Front wall of the column that carries the undriven end of a turning welding table. The datum is the table's axis, y up, seen from the table.
- The column's foot plate lies 683 mm below the axis, the underside of its top plate 170 mm above. Its sides are 400 mm apart outside.
- A flange bearing sits inside the column on a 2 mm insulating pad: 18 mm flange, four holes on a 111 mm square, M12 x 35 screws with 4 mm of bush and washer under their heads. It brings up to 2.5 kN.
- The shaft, 62 mm thick here, carries welding current and must not touch the column.
- A contact bracket takes M6 screws at (0, ±108), a cable clip one M5 at (-86, -140).
- Reaching behind the wall with a spanner is awkward.
- 400 a year.

I make the whole wall one plate, 400 x 853 mm, so the bearing's load goes straight down to the foot. It is laser-cut S235, welded to foot, sides and top.

The bearing screws give the thickness. Of their 35 mm, 18 mm is flange, 2 mm pad and 4 mm bush and washer, which leaves 11 mm. A 12 mm plate takes that in six turns of M12, and no screw comes out at the front. Threads in the plate also mean no nuts to hold from the other side. The bracket's M6 and the clip's M5 are tapped the same way. All threads are cut after welding, when heat can no longer pull them about.

The shaft passes through a 66 mm hole, which leaves 2 mm of air all round as insulation. The outer rims are broken by 0.3 mm.

The model, in FreeCAD:

```python
"""Tail face."""

import FreeCAD as App
import Part
from FreeCAD import Vector

EDGE_BREAK = 0.3  # on the cut edges of large plates and tubes that a hand meets
ALIGN_T = 2
AXIS_Z = 815
BEAM_H = 100
FOOT_PLATE_T = 15
COLUMN_W = 400
COLUMN_TOP = 995
FACE_T = 12
TOP_T = 10
COLUMN_Z = BEAM_H + 2 * FOOT_PLATE_T + ALIGN_T
BEARING_PAD_T = 2
PILLOW = (143, 111, 18, 40, 54.6)  # UCF210: side, bolt pitch, flange, housing, overall
COLUMN_STUD = (-86, -140)  # the cable clip's screw
MIDDLE = [(0, 0)]


def square(pitch):
    return [(x * pitch / 2, y * pitch / 2) for x in (-1, 1) for y in (-1, 1)]


def plate(outline, t, holes=()):
    """A flat piece on z = 0 from its outline and its (diameter, places) holes."""
    piece = outline.extrude(Vector(0, 0, t))
    drills = [Part.makeCylinder(d / 2, t + 2, Vector(x, y, -1)) for d, points in holes for x, y in points]
    return piece.cut(drills) if drills else piece


def deburred(flat):
    """A plate with both rims of its outline broken."""
    rims = [e for e in flat.Edges if isinstance(e.Curve, Part.Line) and e.BoundBox.ZLength < 0.001]
    return flat.makeChamfer(EDGE_BREAK, rims)


TAIL_COLLAR = (62, -FACE_T - BEARING_PAD_T - 3)
COLUMN_H = COLUMN_TOP - TOP_T - COLUMN_Z
SHELL_MID = COLUMN_Z + COLUMN_H / 2
EARTH_BOLTS = [(-108, 0), (108, 0)]
holes = [(TAIL_COLLAR[0] + 4, MIDDLE), (12, square(PILLOW[1])), (6, [(y, x) for x, y in EARTH_BOLTS]), (5, [COLUMN_STUD])]

outline = Part.makePlane(COLUMN_W, COLUMN_H, Vector(-COLUMN_W / 2, SHELL_MID - AXIS_Z - COLUMN_H / 2, 0))
result = deburred(plate(outline, FACE_T, holes))
Part.show(result)
```
